Long grass winds round the axle of a mower's caster wheel and works into the bearings. A guard is needed on each side, standing still with the fork while the wheel turns beside it.

Distances are from the wheel's centre along its axle:

- Bearing's outer face at 16 mm. Its inner ring, 6 mm bore and about 10 mm outside, stands still; its outer ring and the wheel's boss, 12 mm in radius, turn.
- Fork's inner face at 23 mm. The guard also sets the distance between fork and bearing.
- Bolt: 6 mm, with a self-locking nut, clamping with about 300 N.
- The wheel's side is open up to a rubber edge of 39.5 mm radius, which ends at 17.5 mm. Inside it, the wheel's ribs reach 12 mm.

Wet grass and grit; 16,000 a year.

Spacer and cover can be one piece, since both stand still on the same bolt. PP moulds cheaply and does not take up water.

- The middle is a 7 mm long sleeve, from the bearing at 16 mm to the fork at 23 mm. On the bearing's side its radius is 4.8 mm, so it touches only the inner ring.
- There, 300 N on about 42 mm² gives 7 MPa. PP creeps under that, which is acceptable because the nut locks without tension.
- Just outside the sleeve the face steps back 0.7 mm, clear of the turning ring and boss.
- A disc about 1.8 mm thick slopes out to 39 mm radius. It ends inside the rubber edge with 0.5 mm of gap, flush with the tyre's side, so grass finds little to catch on.
- All faces draw along the axle, and the mould parts under the rim.

The part in FreeCAD (millimetres):

```python
"""Thread guard. The white disc between bearing and fork; it closes the wheel's side and keeps grass out of the bearing."""

import FreeCAD as App
import Part
from FreeCAD import Vector

CASTER_W = 35
CASTER_DISC_R = 39.5
FORK_IN = 46
CASTER_BEARING_Z = 10


def turned(profile):
    """A solid of revolution about z, from corners (r, z)."""
    points = [Vector(r, 0, z) for r, z in profile]
    face = Part.Face(Part.makePolygon(points + points[:1]))
    return face.revolve(Vector(0, 0, 0), Vector(0, 0, 1), 360)


GUARD_FOOT = CASTER_W / 2 - 1.8

z, end, rim = CASTER_BEARING_Z + 6, FORK_IN / 2, CASTER_DISC_R - 0.5
guard = turned([(3.1, z), (4.8, z), (4.9, z + 0.7), (14, z + 0.7), (rim, GUARD_FOOT), (rim - 0.1, CASTER_W / 2), (5.4, z + 2.9), (5.2, end), (3.2, end)])

result = guard
Part.show(result)
```
